This terminal brings 50 A from a soldered track up through a module's moulded roof to a cable screw. Datum: screw axis and track surface; y points outward, z up.

- Solder land: x 1 to 10.7, y 0.5 to 5.
- Roof opening: 10.8 x 1.4 mm, centred at x = 0, y = 6.6. The case is lowered over the terminal after soldering.
- A roof block reaches x = ±8 round the opening, with its underside at z = 17. It must stop an upward pull before the solder is strained.
- A loose M5 nut, 8 mm across flats, lies on the axis with its top at z = 23.7. The terminal must trap it and seat a lug whose underside lies at about z = 25.1.
- Gel surface at z = 6.8. Any flexing part needs 1 mm of cover.
- Cable pull: 100 N outward.
- Damp air; bare contact face.
- Two in each module: 200,000 a year.

The strip has to pass a 1.4 mm opening, so it is 1 mm copper and stays straight until the case is on. The 10 mm tab is then folded over the nut. Nickel plating comes first, so the inside bend radius is 1 mm to spare it.

The land lies to one side of the screw, so the 7 mm wide leg is offset by 5 mm. At its foot the strip turns up, runs outward at 5 mm height and turns up again. This bow flexes when the tab moves, and its top at 5.5 mm stays under the gel.

Above the leg the upright widens to 13.5 mm. Its shoulder stands 3.5 mm beyond the tab and meets the roof block after a lift of a few tenths at most.

The eye is 5.5 x 6.5 mm, long in y to absorb fold error. The leg's section, 7 mm², carries 7 A/mm². A progressive die suits the volume.

The part in CadQuery (millimetres):

```python
"""Left terminal."""

import cadquery as cq

plate_t = 3
m5_hole = 5.5
case_top = 28
wall = 2
pocket_d = 4.8
tab_w, tab_t, tab_tip, tab_r, tab_gap, eye_l = 10, 1, 6, 2, 0.3, 6.5
bend_r, upright_y = 1, 6.6  # upright_y: from the screw to the middle of the upright
leg_w, leg_shift, toe_y, heel_y, bow_h = 7, 5, 4.5, -0.3, 5
jog_z, jog_r = 7.5, 0.5  # sideways step from leg to tab
solder_rise, shoulder_play = 0.2, 0.1  # two undrawn solder layers lift each foot; the play left over its shoulder
ceramic_t = 0.63
foil_t = 0.3
ceramic_z = plate_t + foil_t
track_z = ceramic_z + ceramic_t
chip_z = track_z + foil_t
ceiling = case_top - wall
boss_z = ceiling - pocket_d  # underside of the nut bosses and guides
tab_z = case_top + tab_gap + tab_t / 2 - chip_z  # middle of the tab, above the foot
shoulder_z = boss_z - shoulder_play - solder_rise - chip_z


def rounded(plane, corners):
    """A prism, tab_w to each side of the plane, from corners (x, y, radius)."""
    body = (
        cq.Workplane(plane)
        .workplane(offset=-tab_w)
        .polyline([c[:2] for c in corners])
        .close()
        .extrude(2 * tab_w)
    )
    for x, y, r in corners:
        if r:
            middle = body.plane.toWorldCoords((x, y, tab_w)).toTuple()
            body = body.edges(cq.selectors.NearestToPointSelector(middle)).fillet(r)
    return body


def strip_corners():
    """Section (y, z, radius) of the strip from the toe, round the expansion bow and up to the tab's tip, and back."""
    h = tab_t / 2
    inner, outer = bend_r, bend_r + tab_t
    return [
        (toe_y, 0, 0),
        (heel_y - h, 0, outer),
        (heel_y - h, bow_h + h, outer),
        (upright_y - h, bow_h + h, inner),
        (upright_y - h, tab_z - h, inner),
        (-tab_tip, tab_z - h, 0),
        (-tab_tip, tab_z + h, 0),
        (upright_y + h, tab_z + h, outer),
        (upright_y + h, bow_h - h, outer),
        (heel_y + h, bow_h - h, inner),
        (heel_y + h, tab_t, inner),
        (toe_y, tab_t, 0),
    ]


def terminal_corners(toe, top):
    """Outline (x, z, radius) seen square to the upright; the leg stands to one side and ends in the shoulder."""
    near, far = leg_shift - leg_w / 2, leg_shift + leg_w / 2
    return [
        (far, toe, 0),
        (far, shoulder_z, jog_r),
        (tab_w / 2, shoulder_z, jog_r),
        (tab_w / 2, top, 0),
        (-tab_w / 2, top, 0),
        (-tab_w / 2, jog_z, jog_r),
        (near, jog_z, jog_r),
        (near, toe, 0),
    ]


def terminal():
    strap = rounded("YZ", strip_corners()).intersect(
        rounded("XZ", terminal_corners(-tab_t, 2 * tab_z))
    )
    strap = strap.edges("|Z").edges("<Y").fillet(tab_r)
    eye = (
        cq.Workplane("XY", origin=(0, 0, tab_z - tab_t))
        .slot2D(eye_l, m5_hole, 90)
        .extrude(2 * tab_t)
    )
    return strap.cut(eye)


result = terminal()
```
